Beside a car's damper, this part holds oil and nitrogen on either side of a piston that slides in a 45 mm bore. From the valve head's shoulder as datum, the head reaches 19 mm in, with an M47 x 1 male thread from 2 to 9 mm and a 42 x 2 mm O-ring, at 14 to 17 mm, on its 44.9 mm end; at the far end a 45.9 mm plug, its bevelled inner end at 98.5 mm, with a 43 x 2 mm O-ring, at 101.5 to 104.5 mm, is held by a 47.2 x 1.5 mm snap ring whose outer face is at 108.5 mm, and the piston needs the bore from 19 to 98 mm. Pressure peaks at 25 bar, a radius of 32 mm is free, stones and salt hit the outside, low mass counts, and 1,500 are made a year.

The snap ring carries the end load: 2.5 MPa × 1,662 mm² = 4.2 kN. Its groove has a square outer wall 0.6 mm deep, which takes 47 MPa. Aluminium 6061-T6 bears that easily and keeps the barrel light, so I turn it from 6061 and anodise it black.

The barrel is 110.5 mm long and 52 mm across, with a 50 mm waist and six outside grooves 0.9 mm deep. The thinnest wall under pressure, 2.1 mm behind the groove nearest the mouth, sees 2.5 × 46 / 4.2 = 27 MPa.

The plug runs in a 46 mm bore. Its O-ring stands 47 mm across before it is squeezed, so 20° cones starting at 47.2 mm lead it in at the mouth and again out of the snap ring's groove. Without the second cone it would be pushed against the groove's square far edge. The head's thread ends in a relief 2 mm wide.

The part in FreeCAD (millimetres):

```python
"""Barrel. z runs from the mouth for the plug (the end cap) to the valve head's shoulder, the brief's datum, at z = 110.5.

SEAM_AT, SNAP_AT and END_TOP count from a point BARREL_AT outside that mouth. END_TOP is the plug's inner end.
"""

from math import cos, radians, tan
import FreeCAD as App
import Part
from FreeCAD import Vector

EDGE = 0.3  # turned edges are broken by this
LEAD_IN, LEAD_IN_R = 20, 0.5  # an O-ring's lead-in to ISO 3601-2: its angle, and its blend into the sealing face
CAN_D = 52
WAIST_D = 50
CAN_BORE = 45
BARREL_AT = 12.5
SEAM_AT = 123
WAIST, FLUTES, FLUTE_D, FLUTE_DEPTH = (18.5, 79.5), (7.5, 11.7, 15.9, 82.5, 86.7, 90.9), 3, 0.9
CAN_M = 47
CAN_THREAD_L = 10
SNAP_AT = 14.5
SNAP_T = 1.5
SNAP_D = 47.2
END_SEAT = 46
END_TOP = 24.5


def turned(*rows):
    """Revolves a half section. A row is (diameter, height); a third figure is that corner's chamfer, a fourth its radius."""
    points = [Vector(d / 2, 0, z) for d, z, *_ in rows]
    corners = []
    for i, (d, z, *corner) in enumerate(rows):
        point = points[i]
        before, after = point - points[i - 1], points[(i + 1) % len(rows)] - point
        square = abs(before.dot(after)) < 1e-6 and before.cross(after).y < 0
        turn = before.getAngle(after)
        before.normalize()
        after.normalize()
        if len(corner) == 2:
            radius = corner[1]
            size = radius * tan(turn / 2)
            inward = (after - before).normalize()
            middle = point + inward * (radius / cos(turn / 2) - radius)
            start, end = point - before * size, point + after * size
            corners.append((start, end, Part.Arc(start, middle, end)))
        elif size := corner[0] if corner else EDGE * square:
            start, end = point - before * size, point + after * size
            corners.append((start, end, Part.LineSegment(start, end)))
        else:
            corners.append((point, point, None))
    edges = []
    for i, (start, end, curve) in enumerate(corners):
        edges.append(Part.LineSegment(corners[i - 1][1], start).toShape())
        if curve:
            edges.append(curve.toShape())
    return Part.Face(Part.Wire(edges)).revolve(Vector(0, 0, 0), Vector(0, 0, 1), 360)


def lead_in(wide, narrow):
    """The length of a lead-in between two diameters."""
    return (wide - narrow) / 2 / tan(radians(LEAD_IN))


def barrel_blank():
    """One cone leads the end cap's O-ring into the mouth, another out of the snap ring's groove. The groove's loaded wall is square."""
    length, seat = SEAM_AT - BARREL_AT, END_TOP - 0.8 - BARREL_AT
    thread = length - CAN_THREAD_L - 1
    lip, snap, cone = SNAP_AT - BARREL_AT - 0.1, SNAP_AT + SNAP_T - BARREL_AT, lead_in(SNAP_D, END_SEAT)
    mouth = (END_SEAT, snap + cone, 0, LEAD_IN_R), (SNAP_D, snap), (SNAP_D, lip), (END_SEAT, lip, 0), (END_SEAT, cone, 0, LEAD_IN_R), (SNAP_D, 0, 0, EDGE)
    barrel = turned((CAN_BORE, seat + 1), (END_SEAT, seat), *mouth, (CAN_D, 0, 0.5), (CAN_D, WAIST[0], 0, 2), (WAIST_D, WAIST[0] + 2.5, 0, 5), (WAIST_D, WAIST[1] - 2.5, 0, 5),
                    (CAN_D, WAIST[1], 0, 2), (CAN_D, length), (CAN_M, length), (CAN_M, thread), (CAN_M - 1, thread), (CAN_BORE, thread - 1.5))
    groove = Part.makeCylinder((CAN_M + 0.6) / 2, 2, Vector(0, 0, thread))
    return barrel.cut(groove)


flutes = [
    Part.makeTorus(CAN_D / 2 - FLUTE_DEPTH + FLUTE_D / 2, FLUTE_D / 2, Vector(0, 0, z), Vector(0, 0, 1))
    for z in FLUTES
]

result = barrel_blank().cut(flutes).removeSplitter()
Part.show(result)
```
